Under the turning plate of a steered wheel, eight loose leads are laid round this part and take up ±120° of steering by sliding and twisting. The thickest leads are 6.5 mm and must not bend tighter than 3.5 diameters round it; the bundle is about 23 mm across. Take the plate's underside as z = 0. It has a round seat there, 14 mm across and 2.5 mm deep, with a 6.6 mm hole through the middle; 9 mm of plate lies between the underside and the face above. At full bump the tyre's top comes up to z = −34, and neither leads nor part may touch it. No load beyond the leads' own pull. Dust and some grease, -10 to +55 °C. Quantity: 1,200 a year.

Two limits set the shape: the bend radius and the tyre. A 40 mm core holds a 6.5 mm lead at 20 + 3.25 = 23.25 mm radius, or 3.6 diameters. Below it a flange of 96 mm carries the bundle: 20 + 23 = 43 mm, inside its 48 mm radius. The flange is 2.5 mm thick and its underside lies at z = −28, so 25.5 mm of height is left for the leads and 6 mm of air over the tyre.

It is a plain turned part in 6061-T6, tumbled because the leads slide on it. The inside corner has a 2 mm chamfer and the flange's upper edge 1 mm.

A 13.8 mm spigot, 2 mm high, centres it in the plate's seat. One M6 screw from above holds it, in a blind thread, so the flange's underside stays closed.

The model, in FreeCAD:

```python
"""Cable spool. Its core seats under the plate on z = 0."""

import FreeCAD as App
import Part
from FreeCAD import Vector
from math import hypot

LEAD = 0.5  # lead-in chamfer
METRIC = {3: (0.5, 3.4, 5.5, 3), 4: (0.7, 4.5, 7, 4), 5: (0.8, 5.5, 8.5, 5), 6: (1, 6.6, 10, 6), 8: (1.25, 9, 13, 8), 12: (1.75, 13.5, 18, 12)}
SPOOL_CORE = 40
SPOOL_D = 96
SPOOL_H = 28
SPOOL_T = 2.5
SPOOL_SEAT = 14
SPOOL_PLAY = 0.2
SPOOL_SPIGOT_H = 2
SPOOL_THREAD = 15


def chamfered(profile):
    """The corners (d, z) of a turned profile; a third number is a chamfer there."""
    points = []
    for k, (d, z, *size) in enumerate(profile):
        for other in (profile[k - 1], profile[(k + 1) % len(profile)]) if size else ():
            share = size[0] / hypot((other[0] - d) / 2, other[1] - z)
            points.append((d + (other[0] - d) * share, z + (other[1] - z) * share))
        if not size:
            points.append((d, z))
    return points


def section(profile):
    """The half section of a turned piece, to be revolved about Z."""
    points = [Vector(d / 2, 0, z) for d, z in chamfered(profile)]
    return Part.Face(Part.makePolygon(points + points[:1]))


def drilled(points, d, z0, z1):
    """A group of holes from z0 to z1, to be cut."""
    return [Part.makeCylinder(d / 2, abs(z1 - z0), Vector(x, y, min(z0, z1))) for x, y in points]


def pilots(points, size, z, depth):
    """What the tap drill leaves under blind threads that end at z + depth."""
    pitch = METRIC[size][0]
    return drilled(points, size - pitch, z + depth, z + depth + (2 if depth > 0 else -2) * pitch)


CABLE_SPOOL = [(0, -SPOOL_H), (SPOOL_D, -SPOOL_H, LEAD), (SPOOL_D, SPOOL_T - SPOOL_H, 1), (SPOOL_CORE, SPOOL_T - SPOOL_H, 2), (SPOOL_CORE, 0, 1),
               (SPOOL_SEAT - SPOOL_PLAY, 0), (SPOOL_SEAT - SPOOL_PLAY, SPOOL_SPIGOT_H, LEAD), (0, SPOOL_SPIGOT_H)]

spool = section(CABLE_SPOOL).revolve(Vector(0, 0, 0), Vector(0, 0, 1), 360)
spool = spool.cut(drilled([(0, 0)], 6, SPOOL_SPIGOT_H, SPOOL_SPIGOT_H - SPOOL_THREAD))
spool = spool.cut(pilots([(0, 0)], 6, SPOOL_SPIGOT_H, -SPOOL_THREAD))

result = spool
Part.show(result)
```
